The output of a small servo is driven by this gear, the most heavily loaded one that turns on the fixed pin.

Measured from its underside, with 25° teeth:
- Pin 1.2 mm, hardened. It stands on the 3.69 mm pinion of an acetal gear that turns faster. The ceiling is at 7.5 mm.
- Driver, 6.8 mm away on the +x side: nylon pinion, 8 teeth, module 0.4, shift 0.4, tip 4.2 mm, root 2.48 mm, up to 2.55 mm; backlash 0.04 mm, reduction 3.25.
- Driven, on the same axis: glass-filled nylon wheel, 20 teeth, module 0.5, shift −0.12, tip 10.84 mm, root 8.72 mm, from 2.55 to 7.35 mm; backlash 0.03 mm, reduction 2.86.
- 59 N on the driven teeth at the stall, and shocks from landings.
- Room 11.4 mm across. 100,000 a year.

At times a single small tooth carries the whole 59 N, so width is what keeps the stress down. The pinion meshes over the output wheel's whole 4.8 mm: 59/(4.8 x 0.5 x 0.4) = 61 MPa. PBT-GF30 carries that for a short stall, and it runs against nylon on both sides, so no mesh pairs like with like.

The wheel has 26 teeth and is 2.3 mm thick, 0.25 mm short of the output wheel above it. The pinion's profile is shifted out by 0.22, and its roots are fully round to soften the notch. Between root and bore 0.68 mm remains.

At 7.35 mm overall it has 0.15 mm of end play under the ceiling. The bore runs the full height, so the gear tilts little on its pin. The gate dimples lie at 3 mm radius, outside the gear it stands on.

CAD program (CadQuery, mm):

```python
"""Third gear."""

from math import acos, cos, degrees, pi, radians, sin, tan
import cadquery as cq

WALL = 1.0
ROOF = 30.0
FINE_LEAD_IN = 0.15
CEILING_RAISE = 0.5
LOW_CEILING = ROOF - WALL
CEILING = LOW_CEILING + CEILING_RAISE
PIN_D = 1.2
RUN_PLAY = 0.02  # of a plastic bore on its ground steel shaft


class Teeth:
    def __init__(self, count, shift, tip_d, root_d):
        self.count, self.shift, self.tip_d, self.root_d = count, shift, tip_d, root_d


class Stage:
    def __init__(self, module, face, backlash, pinion, wheel):
        self.module, self.face, self.backlash = module, face, backlash
        self.pinion, self.wheel = pinion, wheel


STAGES = [
    Stage(0.3, 0.8, 0.05, Teeth(7, 0.55, 2.9, 1.68), Teeth(37, -1.17, 11.02, 9.76)),
    Stage(0.3, 1.3, 0.05, Teeth(10, 0.2, 3.69, 2.42), Teeth(37, -0.96, 11.06, 9.76)),
    Stage(0.4, 2.3, 0.04, Teeth(8, 0.4, 4.2, 2.48), Teeth(26, -0.4, 10.96, 9.22)),
    Stage(0.5, 4.8, 0.03, Teeth(7, 0.22, 4.65, 2.58), Teeth(20, -0.12, 10.84, 8.72)),
]
PRESSURE_ANGLE = 25
GEAR_GAP, END_PLAY = 0.25, 0.15
FIRST_Z = 19.4
WHEEL_Z = [FIRST_Z + sum(stage.face + GEAR_GAP for stage in STAGES[:k]) for k in range(4)]  # the undersides of the four wheels
GATES, GATE_RINGS = 3, [1.7, 3, 3, 3.6]  # the pin gates in each wheel's underside, and the radii that they stand on
DIMPLE_D, DIMPLE_FLOOR_D, DIMPLE_H = 1, 0.8, 0.25  # each gate's mark lies sunk in a dimple


def polar(radius, angle):
    return radius * cos(radians(angle)), radius * sin(radians(angle))


def gear_outline(stage, teeth, turn):
    """Involute teeth with fully round roots; the first tooth points along turn."""
    alpha, pitch_r, step = radians(PRESSURE_ANGLE), stage.module * teeth.count / 2, 360 / teeth.count
    base_r, tip_r, root_r = pitch_r * cos(alpha), teeth.tip_d / 2, teeth.root_d / 2
    thickness = stage.module * (pi / 2 + 2 * teeth.shift * tan(alpha)) - stage.backlash / 2
    start_r = max(root_r + 0.42 * stage.module, base_r)

    def half_angle(r):
        pressure = acos(min(base_r / r, 1))
        return degrees(thickness / (2 * pitch_r) + tan(alpha) - alpha - tan(pressure) + pressure)

    flank = [start_r + (tip_r - start_r) * (k / 5) ** 1.5 for k in range(6)]
    outline = cq.Workplane("XY").moveTo(*polar(start_r, turn - half_angle(start_r)))
    for k in range(teeth.count):
        middle = turn + k * step
        rising = [polar(r, middle - half_angle(r)) for r in flank]
        falling = [polar(r, middle + half_angle(r)) for r in reversed(flank)]
        outline = (
            outline.spline(rising[1:], includeCurrent=True)
            .threePointArc(polar(tip_r, middle), falling[0])
            .spline(falling[1:], includeCurrent=True)
            .threePointArc(polar(root_r, middle + step / 2), polar(start_r, middle + step - half_angle(start_r)))
        )
    return outline.close()


def pinion_outline(k, facing):
    return gear_outline(STAGES[k], STAGES[k].pinion, facing)


def wheel_outline(k, facing):
    """A gap between two teeth faces the pinion."""
    return gear_outline(STAGES[k], STAGES[k].wheel, facing + 180 / STAGES[k].wheel.count)


k = 2
wheel_faces = 0
pinion_faces = 0
shaft_d = PIN_D
height = CEILING - END_PLAY - WHEEL_Z[2]

bore_r = (shaft_d + RUN_PLAY) / 2
bore = cq.Workplane("XY").circle(bore_r).extrude(height)
lead_in = cq.Workplane(obj=cq.Solid.makeCone(bore_r + FINE_LEAD_IN, bore_r, FINE_LEAD_IN))
dimple = cq.Solid.makeCone(DIMPLE_D / 2, DIMPLE_FLOOR_D / 2, DIMPLE_H)
dimples = cq.Workplane("XY").polarArray(GATE_RINGS[k], 0, 360, GATES).eachpoint(lambda loc: dimple.moved(loc))

gear = (
    wheel_outline(k, wheel_faces)
    .extrude(STAGES[k].face)
    .union(pinion_outline(k + 1, pinion_faces).extrude(height))
    .cut(bore)
    .cut(lead_in)
    .cut(dimples)
)

result = gear
```
